Each spinning mop of a floor robot has a worm gearbox split at mid height, and this is the lower half. From the mop's axis and the split (z = 0), the worm lies along x at y = -15.5. Its motor, 24.4 mm across, has its face at x = 14.5 and reaches toward +x. A steel plate screwed to that face, 1.2 mm thick and 26 mm across with flats 24.4 apart, must stop the motor turning. A ball bearing 6 mm across, at x = -7.8 to -4.8, takes up to 33 N of worm thrust either way. The worm wheel is 25.3 mm across and runs in a bush of 18 mm at z = -7.6 to -3.6. Its 7.1 mm shaft leaves downward through a seal 12 mm across and 2.5 high, against wet dirt. Screw posts end at z = -2 at (3, -26.5), (28, -33.5) and (4, 19). The part below allows z = -14.7. One of the robot's mops swings out together with its box, and the robot's shell then stands 18.7 mm from the mop's axis at the nearest, in the direction 34° from -x toward -y. Yearly number: 120,000.

Splitting the box through the worm's axis lets motor, worm, bearing and wheel drop in from above, and every seat on that axis is a half-round that leaves the mould freely. ABS is accurate enough for the gears' spacing.

The bearing lies between two shoulders. Even if this half takes all 33 N on the smaller shoulder of about 4 mm², that is 8 MPa. Beyond the bearing the housing tapers to a short nose. The motor's plate sits in a groove with matching flats, so the plate and not the motor's can takes the torque.

Under the wheel a stepped hub holds the bush in an 18 mm press seat, and below it the seal in a bore of 11.94 mm, pushed in from underneath. The hub ends 0.3 mm above the part below. Three ears, each 2 mm thick, rest on the posts and fill the space up to the split.

CAD program (FreeCAD, mm):

```python
"""Mop case. The mop's axis is x = y = 0; the split lies at z = 37 (MOP_Z), not at z = 0."""

import math
import FreeCAD as App
import Part
from FreeCAD import Vector

DRAFT = 0.6
CLEAR = 3.2
EAR, EAR_WIDE = 2, 7.4  # a lug that a screw holds
TIGHT = 0.06  # by how much a moulded hole is smaller than the bush, bearing or shaft that is pressed into it
MOP_Z = 37
MOP_MOTOR_X = 14.5
WORM_Y = -15.5
MOP_SCREWS = [(3, -26.5), (28, -33.5), (4, 19)]
MOTOR_PLATE = (26, 24.4, 1.2)  # across, over its flats, thick
WORM_BEARING = 19.3
MOP_BUSH = (14, 18, 4)
BUSH_Z = 3.6

DOWN = Vector(0, 0, -1)


def disc(d, start, end, draft=DRAFT):
    """A disc drawn from level start, where it has its size, down to level end; its side leans in by the draft."""
    height = start - end
    if not draft:
        return Part.makeCylinder(d / 2, height, Vector(0, 0, end))
    lean = height * math.tan(math.radians(draft))
    return Part.makeCone(d / 2, d / 2 - lean, height, Vector(0, 0, start), DOWN)


def rect(x0, x1, y0, y1, start, end):
    """A rectangle drawn from level start, where it has its size, down to level end; its sides lean in by the draft."""
    wires = []
    for z in (start, end):
        lean = (start - z) * math.tan(math.radians(DRAFT))
        a, b, c, d = x0 + lean, x1 - lean, y0 + lean, y1 - lean
        wires.append(Part.makePolygon([Vector(a, c, z), Vector(b, c, z), Vector(b, d, z), Vector(a, d, z), Vector(a, c, z)]))
    return Part.makeLoft(wires, True, True)


def slot(d, start, end, z):
    a, b = Vector(*start, z), Vector(*end, z)
    along = (b - a).normalize() * (d / 2)
    side = Vector(-along.y, along.x, 0)
    edges = [
        Part.LineSegment(a + side, b + side).toShape(),
        Part.Arc(b + side, b + along, b - side).toShape(),
        Part.LineSegment(b - side, a - side).toShape(),
        Part.Arc(a - side, a - along, a + side).toShape(),
    ]
    return Part.Face(Part.Wire(edges))


def turned(*profile):
    """Revolves the outline (radius, z) about the mop's axis."""
    points = [Vector(r, 0, z) for r, z in profile]
    face = Part.Face(Part.makePolygon(points + points[:1]))
    return face.revolve(Vector(0, 0, 0), Vector(0, 0, 1), 360)


def seat(d, floor, mouth):
    """A hole that grips on its first 2.8 mm and opens toward its mouth."""
    r = (d - TIGHT) / 2
    return turned((0, floor), (r, floor), (r, floor + 2.8), (r + 0.08, mouth), (0, mouth))


def trough(d, start, end):
    """Half a cylinder on the worm's axis, below it, with drafted ends."""
    cylinder = Part.makeCylinder(d / 2, end - start + 2, Vector(start - 1, WORM_Y, MOP_Z), Vector(1, 0, 0))
    return cylinder.common(rect(start, end, -50, 50, MOP_Z, MOP_Z - 20))


# the worm's housing
nose = MOP_MOTOR_X - WORM_BEARING - 5.2  # tapered, so that it clears the shell when the mop is swung out
outline = [(nose, 0), (nose, 2), (nose + 3.7, 6.8), (MOP_MOTOR_X, 6.8), (MOP_MOTOR_X, 0), (nose, 0)]
profile = Part.Face(Part.makePolygon([Vector(x, WORM_Y + r, MOP_Z) for x, r in outline]))
housing = profile.revolve(Vector(0, WORM_Y, MOP_Z), Vector(-1, 0, 0), 180)

# lugs (root, screw) with their holes
lugs = [((MOP_SCREWS[0][0], -21), MOP_SCREWS[0]), ((MOP_SCREWS[1][0], -29), MOP_SCREWS[1]), ((3, 14), MOP_SCREWS[2])]
ears = [slot(EAR_WIDE, root, at, MOP_Z).extrude(DOWN * EAR) for root, at in lugs]
holes = [Part.makeCylinder(CLEAR / 2, EAR, Vector(*at, MOP_Z - EAR)) for root, at in lugs]

case = housing.multiFuse([
    trough(28.4, MOP_MOTOR_X - 6.3, 38),
    disc(30.2, MOP_Z, MOP_Z - 6),
    *ears,
    disc(MOP_BUSH[1] + 4, MOP_Z - 6, 25.6),
    disc(16, 25.6, 22.6, 0),
]).removeSplitter()
case = case.cut(holes)

# the wheel's room opens to the motor's plate and to the worm's bearing
room = [
    disc(27, MOP_Z, MOP_Z - 4),
    rect(11, MOP_MOTOR_X + 0.15, -6, -2.3, MOP_Z, MOP_Z - 4),
    rect(-6.8, 0, -13.3, -10, MOP_Z, MOP_Z - 4),
]
case = case.cut(room)

across, flats, thick = MOTOR_PLATE
depth = (flats + 0.06) / 2
groove = trough(across + 0.1, MOP_MOTOR_X - thick - 0.15, MOP_MOTOR_X + 0.15)
groove = groove.common(Part.makeBox(100, 100, depth, Vector(-50, -50, MOP_Z - depth)))
bearing = MOP_MOTOR_X - WORM_BEARING  # a 692 bearing lies between two shoulders, and takes the worm's thrust both ways
for tool in [
    trough(6, bearing - 3.04, bearing + 0.04),
    trough(4.8, bearing - 3.8, 0),
    trough(9.6, bearing + 0.8, MOP_MOTOR_X - 2),
    trough(23.4, MOP_MOTOR_X - 4.4, 20),
    groove,
    trough(24.46, MOP_MOTOR_X - 1, 50),
]:
    case = case.cut(tool)

for tool in [
    turned((0, 27), (MOP_BUSH[0] / 2 + 0.3, 27), (MOP_BUSH[0] / 2 + 0.5, MOP_Z - 7), (0, MOP_Z - 7)),
    disc(9, 27, 22, 0),
    seat(MOP_BUSH[1], MOP_Z - BUSH_Z - MOP_BUSH[2], MOP_Z - 4),
    disc(12 - TIGHT, 25.6, 22, 0),  # lip seal
]:
    case = case.cut(tool)

result = case.removeSplitter()
Part.show(result)
```
